- Ties together the heads of three posts along one side of a welded rack for wagon wheels.
- Datum: the middle post's centre. The posts are 60 mm square and stand at 0 and ±300 mm.
- Three 60 mm square cross tubes meet its inner face, one at each post.
- The ends are shut by plates 4 mm thick, whose outer faces must lie flush with the outer posts' faces at ±330, because gussets are welded over them.
- Load: a crane may set a 320 kg wheel down on it askew, anywhere between posts; double that for the shock.
- Indoors, wet at times; painted with the rack.
- 200 a year.

A wheel landing between two posts is the only real load. Doubled for shock, 320 kg is 6.3 kN, and in the middle of a 300 mm span it bends the tube with 0.47 kN m. Square tube of 60 x 60 x 3 mm has a section modulus of about 11,700 mm³, so the stress is near 40 MPa, low for S235.

A smaller tube would carry that too. I stay with 60 mm because the posts and cross tubes are that size: the faces lie flush, and no joint needs packing. Flush faces leave no corner for a fillet, so there the seam is a butt weld, which along the tube fills the groove at its rounded edge. The other seams are plain fillets.

The posts' outer faces are 660 mm apart and the two end plates take 8, so the tube is cut to 652. Square saw cuts are all it needs. It has no holes, so once the plates are welded on, wash water stays out.

The part in OpenSCAD (millimetres):

```openscad
// Rack side tube. It stands along z with one sawn end at z = 0; the middle post's centre is at z = 326.

$fn = 96;

RACK_TUBE = [60, 60, 3];
RACK_CAP_T = 4;
RACK_ROW_Y = 300;
RACK_SIDE_L = 2 * RACK_ROW_Y + RACK_TUBE[0] - 2 * RACK_CAP_T;

module rounded_rectangle(w, h, r) {
    offset(r = r)
        square([w - 2 * r, h - 2 * r], center = true);
}

module box_section(w, h, wall) {
    difference() {
        rounded_rectangle(w, h, 2 * wall);
        rounded_rectangle(w - 2 * wall, h - 2 * wall, wall);
    }
}

section = RACK_TUBE;
length = RACK_SIDE_L;

linear_extrude(height = length)
    box_section(section[0], section[1], section[2]);
```
